The shaft carries a robot's forearm from its roll reducer. Measure forwards from the reducer's output face.

- Output: 50 mm across, standing 3 mm out of its case, eight M4 threads on a 35 circle.
- A guard tube's collar, 25 across and 1.8 thick, lies on that face and must be kept there. Its bore is 15.2.
- Ball bearing, 70 bore, from 53 to 63; a lip seal for the same diameter from 63 to 73.
- Sleeve: a 70 mm recess from 77 to 80, with eight 5.5 mm holes on a 58 circle.
- Behind the bearing, the housing's bore is at least 75 mm across.
- Wires, 7.2 mm thick, pass along the axis.
- Load: 80 N m bending at the bearing, 34 N m torque; ±180° at 420°/s.
- 400 a year.

Bearing, seal and sleeve all want 70 mm, so one straight journal from 51 to 80 mm serves all three. It is turned in the same chucking as the 50 mm register that fits over the reducer's output, so the forearm runs true to its drive.

Behind the journal the shaft is 58 mm outside and 46 inside. At 80 N m that section of 11,600 mm³ sees 7 MPa. Stiffness and room for screws decide the size, not strength. I use 42CrMo4 for firm threads and a sound seal track.

A 6 mm web at the rear takes eight M4 screws, whose heads go in through the 46 mm bore. A recess, 25.5 across and 2 deep, shuts in the guard tube's collar, and a 22 mm hole passes the wires. The front has eight M5 threads in the middle of a 12 mm wall.

The model, in CadQuery:

```python
"""J4 shaft. z runs forwards along its axis, and the reducer's output face lies at z = 85."""

import math
import cadquery as cq

PITCH = {5: 0.8}
CLEAR = {4: 4.5}
BEARING_SLIDE = 0.02
J4_OUTPUT = 85
J4_OUTPUT_D = 50
J4_BEARING, J4_BEARING_AT, J4_SHAFT_BORE = (70, 90, 10), 138, 46
SLEEVE_FROM = 162

J4_SHAFT_FROM, J4_SHAFT_WALL, J4_SHAFT_TO = J4_OUTPUT - 2, J4_OUTPUT + 6, SLEEVE_FROM + 3
GUARD_COLLAR = 25

edge = 0.8
body_r = 58 / 2
seat_r = (J4_BEARING[0] - BEARING_SLIDE) / 2
shoulder = J4_BEARING_AT - 2
output_r = J4_OUTPUT_D / 2
collar_r = (GUARD_COLLAR + 0.5) / 2
collar_to = J4_OUTPUT + 2
wall_r = 22 / 2
bore_r = J4_SHAFT_BORE / 2

# Half the section: (radius, z), with a chamfer on every corner that stands out
outside = [
    (body_r - edge, J4_SHAFT_FROM),
    (body_r, J4_SHAFT_FROM + edge),
    (body_r, shoulder),
    (seat_r - edge, shoulder),
    (seat_r, shoulder + edge),
    (seat_r, J4_SHAFT_TO - edge),
    (seat_r - edge, J4_SHAFT_TO),
]
inside = [
    (output_r + edge, J4_SHAFT_FROM),
    (output_r, J4_SHAFT_FROM + edge),
    (output_r, J4_OUTPUT),
    (collar_r + edge, J4_OUTPUT),
    (collar_r, J4_OUTPUT + edge),
    (collar_r, collar_to),
    (wall_r + edge, collar_to),
    (wall_r, collar_to + edge),
    (wall_r, J4_SHAFT_WALL - edge),
    (wall_r + edge, J4_SHAFT_WALL),
    (bore_r, J4_SHAFT_WALL),
    (bore_r, J4_SHAFT_TO - edge),
    (bore_r + edge, J4_SHAFT_TO),
]
shaft = (
    cq.Workplane("XZ")
    .polyline(outside + inside[::-1])
    .close()
    .revolve(360, (0, 0), (0, 1))
)

# reducer holes
reducer_holes = (
    cq.Workplane("XY", origin=(0, 0, J4_OUTPUT))
    .polarArray(35 / 2, 0, 360, 8)
    .circle(CLEAR[4] / 2)
    .extrude(7)
)

# sleeve holes: M5, with the drill going three pitches deeper than the thread
d, depth = 5, 9
core = round(d - PITCH[d] + 0.01, 1) / 2
deep = depth + 3 * PITCH[d]
tapped = (
    cq.Workplane("XZ")
    .polyline([
        (0, 0),
        (d / 2, 0),
        (d / 2, -depth),
        (core, -depth),
        (core, -deep),
        (0, -deep - core * math.tan(math.radians(20))),
    ])
    .close()
    .revolve(360, (0, 0), (0, 1))
    .val()
)
sleeve_holes = (
    cq.Workplane("XY", origin=(0, 0, J4_SHAFT_TO))
    .polarArray(58 / 2, 22.5, 360, 8)
    .eachpoint(lambda place: tapped.moved(place))
)

result = shaft.cut(reducer_holes).cut(sleeve_holes)
```
